The root ties together the two legs of a fork that carries a driven roller, and passes their load to a lever underneath. Measured from the pivot axis along the arm and from its centre plane, a pivot sleeve 16 mm in diameter and 60 mm long lies on the axis, and the legs are flats of 30 × 6 mm that leave at 58° to the arm, with the corners of each end face at (40.3, 30) and (45.4, 26.8). A lever 10 mm thick enters from below between -3 and 33 mm and reaches the sleeve and, from -3 to 8 mm only, the upper wall. Fixed cheeks stand 31.4 mm from the centre plane. The roller, 176 mm out, puts 57 N·m on the arm. All joints are permanent, the site is outdoors, and 12 are built a year.

A closed box resists bending and twist together, and it can be bought as section. I saw it from 60 × 30 × 3 mm 6061, which matches the sleeve's length and the legs' depth and leaves 1.4 mm to each cheek.

The front corners are mitred square to the legs' 58°, so each 6 mm end butts over nearly its whole thickness for welding. Between them the front edge is scooped 4.5 mm deep. A 16 mm cross hole takes the sleeve, and the box runs 11 mm behind the axis, which leaves 3 mm of metal there.

A slot 10.4 mm wide in the lower wall lets the lever through to the upper one, so the load reaches both walls. The upper wall also has a 26 mm hole. At that section about 50 N·m remains, and the cut box has roughly 16 MPa, which leaves room for the softening beside the welds.

The part in CadQuery (millimetres):

```python
"""Fork root, drawn upside down: +Y points down, to the lever. X runs along the arm from the pivot axis, which is Z."""

from math import cos, radians, sin, tan
import cadquery as cq

WELD_PLAY = 0.4
ARM_HALF, ARM_W, ARM_SLEEVE = 30, 30, 16
FIN_T = 10
FORK_FIN = (5, 33)
FIN_HEEL = -3
FIN_SLOT = FIN_T + WELD_PLAY
ROOT_TAIL, ROOT_WALL, ROOT_R, ROOT_HOLE, ROOT_HOLE_X, ROOT_BAY = 11, 3, 3, 26, 22, (5, 4.5)
LEG_T = 6
LEG_OUT = 101.5
LEG_KNEE = 85
LEG_BEND = 58


def polar(length, angle, start=(0, 0)):
    return start[0] + length * cos(radians(angle)), start[1] + length * sin(radians(angle))


LEG_FOOT = LEG_KNEE - (LEG_OUT - ARM_HALF) / tan(radians(LEG_BEND))
ROOT_LIP = polar(LEG_T, LEG_BEND - 90, (LEG_FOOT, ARM_HALF))


def fin_slot():
    return (
        cq.Workplane("XZ")
        .center((FIN_HEEL + FORK_FIN[1]) / 2, 0)
        .rect(FORK_FIN[1] - FIN_HEEL + 4.4, FIN_SLOT)
        .extrude(-ARM_W)
        .edges("|Y")
        .fillet(3.2)
    )


def root_mouth():
    """What is cut from the front of the fork's root, seen from above."""
    (x, z), (land, deep) = ROOT_LIP, ROOT_BAY
    flank_x, flank_z = polar(-2 * LEG_T, LEG_BEND - 90, ROOT_LIP)
    return (
        cq.Workplane("XZ")
        .moveTo(x, land - z)
        .threePointArc((x - deep, 0), (x, z - land))
        .lineTo(x, z)
        .lineTo(flank_x, flank_z)
        .lineTo(x + 10, ARM_HALF + 5)
        .lineTo(x + 10, -ARM_HALF - 5)
        .lineTo(flank_x, -flank_z)
        .lineTo(x, -z)
        .close()
        .extrude(ARM_W, both=True)
    )


length = ROOT_TAIL + ROOT_LIP[0]
tail = cq.Workplane("YZ", origin=(-ROOT_TAIL, 0, 0))

root = (
    tail.rect(ARM_W, 2 * ARM_HALF)
    .extrude(length)
    .edges("|X")
    .fillet(ROOT_R)
    .cut(tail.rect(ARM_W - 2 * ROOT_WALL, 2 * (ARM_HALF - ROOT_WALL)).extrude(length))
    .cut(root_mouth())
    .cut(cq.Workplane("XZ").center(ROOT_HOLE_X, 0).circle(ROOT_HOLE / 2).extrude(ARM_W))
    .cut(fin_slot())
    .cut(cq.Workplane("XY").circle(ARM_SLEEVE / 2).extrude(2 * ARM_HALF, both=True))
)

result = root
```
